In a servo's gear train, this pinion takes 71 mN m at stall from a 1 mm thick brass wheel, fixed round its lower end, and passes it to a steel wheel of 48 teeth, module 0.3, 20°, shift -0.3, at 9.3 mm centres. Heights count from its lower face: the driven wheel lies from 1.35 to 2.35 mm, and another gear on the same Ø2.00 pin starts at 2.70. Also from 2.70, a Ø17.1 gear turns on an axis 11 mm away, on the side opposite the driven wheel. The pinion spins on the pin in grease, and 1,500 are wanted yearly.

Centres of 9.3 mm at module 0.3 make 62 teeth in all, so the pinion has 14. A shift of +0.3 balances the wheel's -0.3 and avoids the undercut that 14 teeth would otherwise get.

The tooth force is 0.071 / 0.0021 = 34 N on 1 mm of width, which gives about 1,500 MPa of contact stress, so I use 16MnCr5: turned, hobbed right through, case-hardened and ground on the stub. The Ø2.03 bore is reamed before hardening, and leaves a rim of 0.80 mm, 1.2 times the tooth depth.

For the brass wheel, the teeth are turned down to Ø4.3 over the lowest 1 mm. They press into a matching toothed hole, so the torque passes through teeth and the step sets the wheel square.

At 2.65 mm long it stops 0.05 below its neighbours. Its tips would reach 0.04 mm under the large gear, so they are chamfered by 0.25 at the top.

The model, in CadQuery:

```python
"""First pinion. The chamfer keeps its tips clear of the output gear above."""

import math
import cadquery as cq

LEAD_IN = 0.3
BACKLASH = 0.01
PRESSURE_ANGLE = 20
TEETH, MODULE, SHIFT = 14, 0.3, 0.3
FIRST_STUB_D = 4.3
STUB_TAPER, MOUTH_EDGE, TIP_CHAMFER = 0.15, 0.1, 0.25
PIN_D = 2
END_PLAY = 0.05
GEAR_PLAY = 0.03
GEAR_BORE_D = PIN_D + GEAR_PLAY
THRUST_Z = 15.2
WHEEL_GAP = 0.35  # between gears that pass over each other
FIRST_WHEEL_B = 1
SECOND_WHEEL_B = 1
FIRST_Z = THRUST_Z + END_PLAY
SECOND_Z = FIRST_Z + FIRST_WHEEL_B + WHEEL_GAP
THIRD_Z = SECOND_Z + SECOND_WHEEL_B + WHEEL_GAP
FIRST_PINION_L = THIRD_Z - END_PLAY - FIRST_Z

tip_d = MODULE * (TEETH + 2 + 2 * SHIFT)
root_d = MODULE * (TEETH - 2.5 + 2 * SHIFT)


def polar(radius, degrees):
    return radius * math.cos(math.radians(degrees)), radius * math.sin(math.radians(degrees))


def half_tooth(radius):
    """Half the angle that an involute tooth spans at this radius."""
    pressure, pitch_r = math.radians(PRESSURE_ANGLE), MODULE * TEETH / 2
    thick = MODULE * (math.pi / 2 + 2 * SHIFT * math.tan(pressure)) - BACKLASH
    here = math.acos(min(1, pitch_r * math.cos(pressure) / radius))
    return math.degrees(thick / (2 * pitch_r) + math.tan(pressure) - pressure - math.tan(here) + here)


def flank():
    """Radius and half angle of six points up a tooth: the hob's root fillet as a straight foot, then the involute."""
    root, outer = root_d / 2, tip_d / 2
    start = root + 0.55 * MODULE
    radii = [start + part * (outer - start) for part in (0, 0.15, 0.35, 0.65, 1)]
    return [(root, half_tooth(start) * start / root), *((r, half_tooth(r)) for r in radii)]


def toothed():
    """The gear's outline, with a tooth on +x."""
    points, pitch = flank(), 360 / TEETH
    (inner, foot), (outer, _) = points[0], points[-1]
    outline = cq.Workplane("XY").moveTo(*polar(inner, -foot))
    for k in range(TEETH):
        middle = k * pitch
        rise, fall = ([polar(r, middle + side * a) for r, a in points] for side in (-1, 1))
        outline = (
            outline.lineTo(*rise[1])
            .threePointArc(rise[2], rise[3])
            .threePointArc(rise[4], rise[5])
            .threePointArc(polar(outer, middle), fall[5])
            .threePointArc(fall[4], fall[3])
            .threePointArc(fall[2], fall[1])
            .lineTo(*fall[0])
            .threePointArc(polar(inner, middle + pitch / 2), polar(inner, middle + pitch - foot))
        )
    return outline.close()


length = FIRST_PINION_L
stub_d = FIRST_STUB_D
stub_l = FIRST_WHEEL_B
tip_chamfer = TIP_CHAMFER

profile = [(stub_d - 2 * STUB_TAPER, 0), (stub_d, LEAD_IN), (stub_d, stub_l), (tip_d + 1, stub_l)]
profile += [(tip_d + 1, length - tip_chamfer - 0.5), (tip_d - 2 * tip_chamfer, length)]
# The bore is too small to grind: it is reamed before hardening, and its play allows for the quench and the wheel's press
mouth_d = GEAR_BORE_D + 2 * MOUTH_EDGE
profile += [(mouth_d, length), (GEAR_BORE_D, length - MOUTH_EDGE), (GEAR_BORE_D, MOUTH_EDGE), (mouth_d, 0)]
blank = (
    cq.Workplane("XZ")
    .polyline([(d / 2, z) for d, z in profile])
    .close()
    .revolve(360, (0, 0, 0), (0, 1, 0))
)

result = toothed().extrude(length).intersect(blank)
```
